This is the bone of a prosthetic index finger: it turns at the knuckle, is pulled shut by a rod and carries the finger's plastic shell. Datum: the knuckle axis, with x toward the palm and y up the finger's root.

The knuckle pin is 4 mm thick and turns in bushes in two cheeks; the bushes' inner ends stand 6.1 mm apart. The rod is 2 mm thick with a 7.4 mm eye, and runs midway between the cheeks. It pulls on a 4 mm pin at x = 3.8, y = 5.6 with up to 500 N.

The shell slides on from the far end. Its two 2.2 mm cross holes lie 15 and 20 mm beyond the point y = 26, on a line that leans 14° from there toward the palm. A strain gauge of 6 x 4 mm needs a flat on the back, about 21 mm up.

Loads: 15 N at the fingertip, 73 mm from the axis, and in the key grip 31 N sideways at 43 mm. Keep it light. 150 a year.

The rod's 500 N and the sideways key grip decide the root. Hanging the rod beside the core would twist the finger, so the root is a fork: a 2.2 mm slot takes the rod, and both pins are held at both ends. The two sides are 1.9 mm thick, and the rod's pin bears on them with 500 / (2 x 1.9 x 4) = 33 MPa.

The core is 6 mm wide, leaving 0.05 mm to each bush. Sideways, 31 N bends the section at the slot's end, 10.4 mm up, with about 1.0 N m. At 6.9 mm height that is 24 MPa.

Aluminium 7075 is light and strong enough, and the whole outline, with its 14° bend, is milled from flat stock. The pin bores are 0.02 mm under size for a press fit. Beyond the root the bar thins to 5.2 mm and gives the gauge a flat back. Two 2 mm cross holes take spring pins, which hold the shell and can be driven out again.

The model, in FreeCAD:

```python
"""Index core. The four-bar's rocker is part of this core: a fork that holds the knuckle's pin and the rod's at both ends."""

import math
import FreeCAD as App
import Part
from FreeCAD import Vector

SHAFT_D = 4
LEAD_IN = 0.3
PRESS = 0.02
CORE = {"index": (33, 26, 14, 23), "middle": (29, 26, 14, 23), "ring": (29, 26, 14, 23), "little": (29, 23.5, 26, 16)}  # lean, length to the bend, bend, length beyond
CORE_ROOT_H = 7
CORE_H = 5.2
SHELL_PINS = (15, 20)
PIN_D = 2
INDEX_CORE_W, CORE_SLOT = 6, (2.2, 10.4)  # the index is the anvil of the key grip; width and end of the fork in which its rod runs
ROCKER_R = 6.8
ROCKER_ANGLE = 67
EYE_R = 3.7
ROD_PIN_D = 4


def sin(degrees):
    return math.sin(math.radians(degrees))


def cos(degrees):
    return math.cos(math.radians(degrees))


def polar(r, degrees, centre=(0, 0)):
    return centre[0] + r * cos(degrees), centre[1] + r * sin(degrees)


def rod(at, along, d, length):
    return Part.makeCylinder(d / 2, length, Vector(*at), Vector(*along))


def hole(at, along, d, depth, sink=0.0):
    """A hole that starts at a face, with its 90 degree countersink."""
    bore = rod(at, along, d, depth)
    return bore.fuse(Part.makeCone(sink / 2, d / 2, (sink - d) / 2, Vector(*at), Vector(*along))) if sink else bore


def link_outline(a, ra, b, rb):
    """Two circles and the tangents between them."""
    heading, spread = math.degrees(math.atan2(b[1] - a[1], b[0] - a[0])), math.degrees(math.acos((ra - rb) / math.dist(a, b)))
    left, right = heading + spread, heading - spread
    a_left, a_back, a_right = (Vector(*polar(ra, angle, a), 0) for angle in (left, heading + 180, right))
    b_right, b_front, b_left = (Vector(*polar(rb, angle, b), 0) for angle in (right, heading, left))
    return Part.Face(Part.Wire([Part.Arc(a_left, a_back, a_right).toShape(), Part.LineSegment(a_right, b_right).toShape(),
                                Part.Arc(b_right, b_front, b_left).toShape(), Part.LineSegment(b_left, a_left).toShape()]))


def core_spot(finger, along, across=0.0):
    """A place beyond the core's bend, in the core's own x, y."""
    _, length, bend, _ = CORE[finger]
    return polar(across, -bend, polar(along, 90 - bend, (0, length)))


def core_outline(finger, start):
    _, length, bend, reach = CORE[finger]
    mitre = CORE_H / 2 * sin(bend / 2) / cos(bend / 2)
    front = [(CORE_ROOT_H / 2, 14), (CORE_H / 2, length - mitre), core_spot(finger, reach - 1, CORE_H / 2), core_spot(finger, reach, CORE_H / 2 - 1)]
    back = [core_spot(finger, reach, 1 - CORE_H / 2), core_spot(finger, reach - 1, -CORE_H / 2), (-CORE_H / 2, length + mitre), (-CORE_H / 2, 21), (-CORE_H / 2, 14)]
    return Part.Face(Part.makePolygon([Vector(x, y, 0) for x, y in start + front + back + start[:1]]))


ROCKER_SPOT = polar(ROCKER_R, 90 - ROCKER_ANGLE + CORE["index"][0])

(slot_w, slot_end), side = CORE_SLOT, INDEX_CORE_W / 2

# the core and its rocker, with the corner between them rounded
core = core_outline("index", [(-CORE_ROOT_H / 2 - 1, 0), (CORE_ROOT_H / 2, 0)]).extrude(Vector(0, 0, INDEX_CORE_W))
rocker = link_outline((0, 0), 4.5, ROCKER_SPOT, EYE_R).extrude(Vector(0, 0, INDEX_CORE_W))
core = core.fuse(rocker).removeSplitter().translated(Vector(0, 0, -side))
upright = [e for e in core.Edges if e.BoundBox.ZLength > side]
corner = min(upright, key=lambda e: e.CenterOfMass.distanceToPoint(Vector(CORE_ROOT_H / 2, slot_end, 0)))
core = core.makeFillet(3.1, [corner])

# the shell's pins
for z in SHELL_PINS:
    core = core.cut(rod((*core_spot("index", z), -side - 1), (0, 0, 1), PIN_D, INDEX_CORE_W + 2))

# the fork's slot, round at its end
r = slot_w / 2
low, high = Vector(-12, slot_end - r, -r), Vector(-12, slot_end - r, r)
slot = Part.Wire([Part.makePolygon([high, Vector(-12, -slot_end, r), Vector(-12, -slot_end, -r), low]),
                  Part.Arc(low, Vector(-12, slot_end, 0), high).toShape()])
core = core.cut(Part.Face(slot).extrude(Vector(24, 0, 0)))

for spot, d in (((0, 0), SHAFT_D), (ROCKER_SPOT, ROD_PIN_D)):
    core = core.cut(hole((*spot, side), (0, 0, -1), d - PRESS, INDEX_CORE_W, d + 2 * LEAD_IN))

result = core.removeSplitter()
Part.show(result)
```
